This piece closes the dry end of a hydraulic pull cylinder and ties its tube to the pivot eye behind it. The tube's end face is the datum. The tube has a 59 mm nose for its first 5.5 mm, a 63.8 mm pilot up to 10 mm and an M68 x 2 thread up to 26 mm. The eye has an M24 x 2 thread, 29 mm deep, and its face lies 22 mm behind the datum. At 350 bar the pull is 52 kN. The piston, 54 mm across, comes within 3 mm of the datum and moves at up to 0.38 m/s, so air must get in and out through an M10 x 1 breather on the upper side. Annual quantity: 600.

Everything but the air way is round and on one axis, so the cap is turned from C45 and then drilled. The 22 mm between tube and eye is left solid as the end plate.

Toward the eye stands an M24 x 2 stud, 26 mm long. Its thread relief, 20.8 mm across, is the weakest place: 52,000 / 340 mm² = 153 N/mm². Toward the tube an 84 mm skirt carries the M68 x 2 thread and, at its floor, a 64 mm bore that centres the tube's pilot. The skirt has 8 mm of wall outside the thread, or 27 N/mm².

The breather screws in radially, half way along the end plate. A 5 mm hole runs on from it to meet a 4 mm hole from the piston's side. At full speed 0.88 l/s passes, about 70 m/s in the small hole, and the few kilopascals that this costs are nothing beside 26 kN or more of pull.

The 84 mm round falls away 0.6 mm under the flats of the breather's 14 mm hexagon, so the hole has a spot face 17 mm across and 1 mm deep, with 10 mm of thread below it. The spot face takes in the hexagon's corners, 16.2 mm across, and ends 0.5 mm short of the cap's bevel.

The stud comes to rest against the eye at no set angle, so a hole drilled beforehand could end on any side. The cap is therefore screwed home in its eye first, and the upper side is marked, square to the pivot's axis. Spot face and air way are cut there, and the two pieces are kept as a pair.

CAD program (build123d, mm):

```python
"""Cylinder cap. z runs from the axis of the pivot behind it toward the tube, whose end face (the datum) is at z = 97; x points up."""

from math import radians, tan
from typing import NamedTuple
from build123d import *

STOCK = 3  # for cast parts; this one is turned
LEAD_IN = 1  # chamfer at the mouth of every seat
METRIC = {3: (0.5, 5.5, 2.5, 3.4, 6.5), 4: (0.7, 7, 3, 4.5, 8), 5: (0.8, 8.5, 4, 5.5, 10), 6: (1, 10, 5, 6.6, 11), 8: (1.25, 13, 6, 9, 15),
          10: (1.5, 16, 8, 11, 18), 12: (1.75, 18, 10, 13.5, 20), 16: (2, 24, 14, 17.5, 26)}
EYE_NECK = 75
TUBE_FROM = 97
TUBE_THREAD = (68, 26)
TUBE_PILOT = (64, 10)  # the bore for the tube's pilot, under the thread's core: across, deep
SEAL_LEAD = 3
STUD = (24, 26)  # M24 x 2, toward the eye: across, long
CAP_ACROSS = 84


def toward(origin, z, x=None):
    """The plane at origin whose z points along z."""
    return Plane(origin, x_dir=x or ((1, 0, 0) if abs(Vector(z).normalized().X) < 0.9 else (0, 1, 0)), z_dir=z)


def turned(profile, plane=Plane.XY):
    """The solid of revolution of (radius, height) corners."""
    with BuildPart() as part:
        with BuildSketch(Plane(plane.origin, x_dir=plane.x_dir, z_dir=-plane.y_dir)):
            with BuildLine():
                Polyline(*profile, close=True)
            make_face()
        revolve(axis=Axis(plane.origin, plane.z_dir))
    return part.part


def prism(face, plane, height, draft=0):
    with BuildPart() as part:
        if draft:
            loft([plane * face, plane.offset(height) * Face(face.outer_wire().offset_2d(-height * tan(radians(draft))))], ruled=True)
        else:
            extrude(plane * face, amount=height, dir=plane.z_dir)
    return part.part


class Seat(NamedTuple):
    """A round floor at the plane, with a wall of that depth; fit: it centres a spigot, and has a lead-in."""
    floor: Plane
    across: float
    depth: float
    fit: bool = False


class Flat(NamedTuple):
    floor: Plane
    length: float
    width: float
    depth: float = 2 * STOCK
    corner: float = 10


class Drilled(NamedTuple):
    """Holes at the planes. pitch: tapped to that depth; reamed: for a pin, with a lead-in."""
    mouths: list
    across: float
    depth: float
    pitch: float = 0
    reamed: bool = False


def tapped(mouths, size, depth, pitch=None):
    return Drilled(mouths, size, depth, pitch or METRIC[size][0])


def cutters(feature):
    if isinstance(feature, Seat):
        r, depth = feature.across / 2, feature.depth
        wall = [(r, depth - LEAD_IN), (r + LEAD_IN, depth), (r + LEAD_IN, depth + 0.5)] if feature.fit else [(r, depth)]
        return [turned([(0, 0), (r, 0), *wall, (0, wall[-1][1])], feature.floor)]
    if isinstance(feature, Flat):
        with BuildSketch() as outline:
            RectangleRounded(feature.length, feature.width, feature.corner)
        return [prism(outline.face(), feature.floor, feature.depth)]
    r, depth = feature.across / 2, feature.depth
    core, drilled = r - feature.pitch / 2, depth + 3 * feature.pitch
    wall = [(r, -depth), (core, -depth), (core, -drilled)] if feature.pitch else [(r, -depth)]
    mouth = [(r + LEAD_IN / 2, 0.5), (r + LEAD_IN / 2, 0), (r, -LEAD_IN / 2)] if feature.reamed else [(r, 0.5)]
    hole = turned([(0, 0.5), *mouth, *wall, (0, -drilled - 0.6 * core)])
    return [mouth.location * hole for mouth in feature.mouths]


RELIEF = (3.2, 4)  # of a thread: off its diameter, wide


def stud(shoulder, way, across=STUD[0], length=STUD[1]):
    """A threaded end with its chamfer and its relief, from the tip to the shoulder."""
    r, neck = across / 2, (across - RELIEF[0]) / 2
    return [(r - 1.5, shoulder + way * length), (r, shoulder + way * (length - 1.5)), (r, shoulder + way * RELIEF[1]), (neck, shoulder + way * RELIEF[1]), (neck, shoulder)]


def threaded_mouth(mouth, floor):
    """The bore that takes the tube's thread and pilot, from its mouth to its floor."""
    way, r, pilot = 1 if floor > mouth else -1, TUBE_THREAD[0] / 2, TUBE_PILOT[0] / 2
    end = floor - way * TUBE_PILOT[1]
    return [(r + 1, mouth), (r, mouth + way), (r, end), (r - 1, end), (pilot, end + way * SEAL_LEAD), (pilot, floor)]


def cap_profile():
    mouth = TUBE_FROM + TUBE_THREAD[1]
    return [(0, EYE_NECK - STUD[1]), *stud(EYE_NECK, -1), (CAP_ACROSS / 2 - 2, EYE_NECK), (CAP_ACROSS / 2, EYE_NECK + 2), (CAP_ACROSS / 2, mouth), *threaded_mouth(mouth, TUBE_FROM), (0, TUBE_FROM)]


BREATHER_SEAT = (17, 1)  # the spot face under its hexagon: across, deep
# Spot face and air way are cut once the cap is screwed home in its eye, on the side that is then up
BREATHER_AT = toward((CAP_ACROSS / 2 - BREATHER_SEAT[1], 0, (EYE_NECK + TUBE_FROM) / 2), (1, 0, 0))


def cap_features():
    return [Seat(BREATHER_AT, BREATHER_SEAT[0], 2 * BREATHER_SEAT[1]), tapped([BREATHER_AT], 10, 10, 1), Drilled([BREATHER_AT], 5, 28), Drilled([Plane((20, 0, TUBE_FROM))], 4, 10)]


casting = turned(cap_profile())
features = cap_features()

with BuildPart() as part:
    add(casting)
    add([cutter for feature in features if not isinstance(feature, Drilled) for cutter in cutters(feature)], mode=Mode.SUBTRACT)
    add([cutter for feature in features if isinstance(feature, Drilled) for cutter in cutters(feature)], mode=Mode.SUBTRACT)

result = part.part
```
